Three parallel shafts carry the slow gears that turn a picture drum in a toy, and one shape should serve all three, 180,000 a year. Measured from the middle between two acetal frames, the greased blind bearings are 3.15 mm across, start at 25.5 mm on each side and end at 28.75. On the gears' side the first millimetre is a funnel; on the other a sleeve, up to 3.4 mm wide inside, leads in from 13.5 mm. The gears are plastic, 6 mm long, with 2.93 mm bores, and are pressed on by hand presses. On one shaft a gear fills 12.2 to 18.2 mm and a pinion 19.2 to 25.2; on the other two a single gear fills 19.2 to 25.2. Speeds stay under 25 rpm. If the drum jams, up to 264 N mm passes between the two gears on the first shaft, with tooth forces of 22 N on the gear, at 16.7 mm, and 62 N on the pinion, at 23.7. Each of the two single gears, whose teeth also have their middle at 23.7 mm, is then pushed nearly the same way by both its neighbours, with up to 125 N in all.

The gears have to land in the right place without gauges, so the shaft carries its own stop: a collar 4.6 mm across and 1 mm long, from 18.2 to 19.2 mm. Gear and pinion are pressed up to it from opposite sides, and the idlers use its outer side only.

Cold heading forms the collar from 3 mm wire without cutting, which suits 180,000 a year. Soft C10C steel takes the upset and the knurls that grip the plastic bores; nickel plating keeps it from rusting.

The diameter is 3 mm, for 0.15 mm of play in the bearings. A jam twists it with 16 × 264/(π × 27) = 50 MPa. If both tooth forces pull the same way, the nearer bearing takes 75 N and the shaft bends under the gear with (75 × 10.9 − 62 × 7)/2.65 = 145 MPa. An idler's shaft is not twisted but bends more: its nearer bearing takes 116 N, 3.9 mm from the middle of the teeth, which makes 116 × 3.9/2.65 = 171 MPa. This steel bears both. The length of 57 mm leaves 0.5 mm of end play between the blind ends. The 0.3 mm chamfers help the ends into gears and bearings.

The model, in CadQuery:

```python
"""Gear shaft, with a collar on which its gears stop.

The knurls under the gears are not drawn; they lie at z = 12.2 to 18.2 and 19.2 to 25.2.
"""

import cadquery as cq

GEAR_HUB_LONG = 6
SHAFT_D = 3
SHAFT_LONG = 57
COLLAR_THICK = 1
SHAFT_COLLAR = 4.6
BEARING_X = 25.5
IDLER_X = BEARING_X - 0.3
STEP_GEAR_X = IDLER_X - GEAR_HUB_LONG - COLLAR_THICK

GEAR_SHAFT_STOP = (SHAFT_COLLAR, STEP_GEAR_X, COLLAR_THICK)
d = SHAFT_D
long = SHAFT_LONG
collar = GEAR_SHAFT_STOP

part = (
    cq.Workplane("XY")
    .circle(d / 2)
    .extrude(long / 2, both=True)
    .faces("<Z or >Z")
    .edges()
    .chamfer(d / 10)
)
part = part.union(
    cq.Workplane("XY", origin=(0, 0, collar[1])).circle(collar[0] / 2).extrude(collar[2])
)

result = part
```
